The body of a small rover is a box of 2 mm folded sheet. Behind its side walls it needs members that join floor, wall and lid and give the posts of the load deck a hold.

Positions are from the upper face of the wall's bottom flange (z = 0) and the member's middle (x = 0).

- The top flange's lower face is at z = 165. Both bends have a 2 mm inside radius.
- Floor and lid have M4 screws at x = ±39, 9 mm in from the wall's inner face.
- The deck post has M5 screws through the wall at x = ±20, z = 84 and 149.
- Two of the four members also take a cross beam on the inside, by M5 screws at x = ±8, z = 149.
- A post may bring 200 N downward, 29 mm inside the wall's outer face.
- Eight are needed a year, and mass counts.

The load is small: 200 × 29 / 65 = 89 N of pull between the upper and lower screws. What the member has to offer is thread in the right places, from the wall side and from both ends. A milled plate of 6061-T6 does that in one piece.

It is 14 mm thick, so the M4 threads in its ends, 9 mm from the wall, keep 3 mm of metal on the inner side. It is 90 mm wide and fills the 165 mm between the flanges. Steps of 2.5 mm at its outer edges clear the bends.

Two windows, 68 mm wide, leave only the frame that the screws need: 11 mm side bars for the end threads, a 16 mm crossbar for the lower M5 row and 24 mm at the top for the upper row and the beam. They take out 0.3 kg of 0.56. Their corners have a 9 mm radius for a stout cutter.

The part in CadQuery (millimetres):

```python
"""Deck block. x runs along the wall, y up from the ground and z outward, from the wall's outer face. The brief's z = 0 is y = 471 here."""

import math
import cadquery as cq


def grid(xs, ys):
    return [(x, y) for x in xs for y in ys]


PITCH = {3: 0.5, 4: 0.7, 5: 0.8, 6: 1}
FLOOR_Z = 467
WALL_TOP = 638
SHEET = 2
FLOOR_TOP = FLOOR_Z + SHEET
ROOM_LOW, ROOM_HIGH, BACKING_T, RIM_INSET = FLOOR_TOP + SHEET, WALL_TOP - SHEET, 14, 11
DECK_BLOCK_HALF = 45
DECK_BLOCK_SCREW = 39
BEAM_END_BOLTS = grid((-8, 8), [620])
DECK_POST_BOLTS = grid((-20, 20), (555, 620))


def tapped(m, start, end, at):
    """Blind threads, with the tap drill three pitches deeper."""
    drill_end = end + math.copysign(3 * PITCH[m], end - start)
    face = cq.Workplane("XZ", origin=(0, start, 0)).pushPoints(at)
    thread = face.circle(m / 2).extrude(start - end)
    drill = face.circle((m - PITCH[m]) / 2).extrude(start - drill_end)
    return thread.union(drill)


def backing(half, screws):
    body = cq.Workplane("XY", origin=(0, ROOM_LOW, -SHEET - BACKING_T)).box(
        2 * half, ROOM_HIGH - ROOM_LOW, BACKING_T, centered=(True, False, False)
    )
    for end, way in ((ROOM_LOW, 1), (ROOM_HIGH, -1)):
        bend = cq.Workplane("XY", origin=(0, end, -SHEET)).box(2 * half, 2 * 2.5, 2 * 2.5)
        body = body.cut(bend)  # clears the wall's bend
        body = body.cut(tapped(4, end, end + way * 10, grid((-screws, screws), [-RIM_INSET])))
    return body


inside = -SHEET - BACKING_T
member = (
    backing(DECK_BLOCK_HALF, DECK_BLOCK_SCREW)
    .faces(">Z")
    .workplane(origin=(0, 0, 0))
    .pushPoints(DECK_POST_BOLTS + BEAM_END_BOLTS)
    .hole(5)
)
for low, high in ((ROOM_LOW + 8, 547), (563, 612)):
    window = (
        cq.Workplane("XY", origin=(0, (low + high) / 2, inside))
        .box(2 * 34, high - low, -inside, centered=(True, True, False))
        .edges("|Z")
        .fillet(9)
    )
    member = member.cut(window)

result = member
```
